To empty and rinse a spray tank, the user unscrews a cap at its lowest point. That cap is yours.

It goes on an HDPE neck pointing straight down. Datum is the neck's end face, counting upward. The first 5 mm are plain, 37.1 mm across. From 6.2 mm on there is an outside thread M40 × 2, up to 18.5 mm. A flat rubber ring, 37.7 mm outside, 4 mm wide and 2 mm thick, seals on the end face and works at 1.6 mm.

When the tank stands on its feet, the ground is only 6 mm below the datum, and the cap mustn't touch it. The liquid, at most 0.6 m deep, is pesticide. Wet gloves must be able to turn the cap. One per tank, 2,000 a year.

The 6 mm to the ground rules the design. The seal takes 1.6 mm and the cap's end wall 3 mm, so 1.4 mm stays free.

Polypropylene withstands the pesticide and is tough enough for the thread. Liquid 0.6 m deep pushes with only some 6 N, so strength isn't the question.

The cap is 22 mm deep inside. At the bottom a seat 37.5 mm across centres the neck's plain end and grips the rubber ring, which therefore stays in the cap. Above it lies 11 mm of M40 × 2 thread, which is cut after moulding. That saves an unscrewing core in the mould. Just under four turns engage. The last 6.5 mm are a plain mouth of 41 mm that finds the neck before the thread does.

Twelve round ribs outside, about 50 mm across, give wet gloves a hold. They taper toward the closed end for the mould.

The part in FreeCAD (millimetres):

```python
"""Drain cap. z = 0 is the inside of its end wall, 1.6 mm below the neck's end face; z points up."""

import math
import FreeCAD as App
import Part
from FreeCAD import Vector

WALL = 3
DRAFT = 1
SUMP_D = 40
DRAIN_H = 22
DRAIN_MOUTH = 6.5
DRAIN_SEAT = (18.75, 4.5)
Z = Vector(0, 0, 1)


def turned(profile):
    """A profile of (radius, height), revolved."""
    points = [Vector(x, 0, z) for x, z in profile]
    face = Part.Face(Part.makePolygon(points + points[:1]))
    return face.revolve(Vector(0, 0, 0), Z, 360)


def rod(at, along, d, length, taper=0):
    """A round boss or hole, d across at its start."""
    if not taper:
        return Part.makeCylinder(d / 2, length, at, along)
    end = d / 2 - length * math.tan(math.radians(taper))
    return Part.makeCone(d / 2, end, length, at, along)


def drain_cap_moulding():
    r, seat, mouth = SUMP_D / 2, DRAIN_SEAT[0], DRAIN_H - DRAIN_MOUTH
    cap = turned([(0, -WALL), (r + 2.2, -WALL), (r + 3.2, -2), (r + 3.6, DRAIN_H), (r + 0.7, DRAIN_H), (r + 0.5, mouth), (seat + 0.15, mouth), (seat, 0), (0, 0)])
    ribs = []
    for i in range(12):
        angle = math.radians(i * 30)
        place = Vector((r + 3.4) * math.cos(angle), (r + 3.4) * math.sin(angle), DRAIN_H)
        ribs.append(rod(place, Vector(0, 0, -1), 3.4, DRAIN_H, DRAFT))
    return cap.multiFuse(ribs).removeSplitter()


cap = drain_cap_moulding()
cap = cap.cut(rod(Vector(0, 0, DRAIN_SEAT[1]), Z, SUMP_D, DRAIN_H))

result = cap.removeSplitter()
Part.show(result)
```
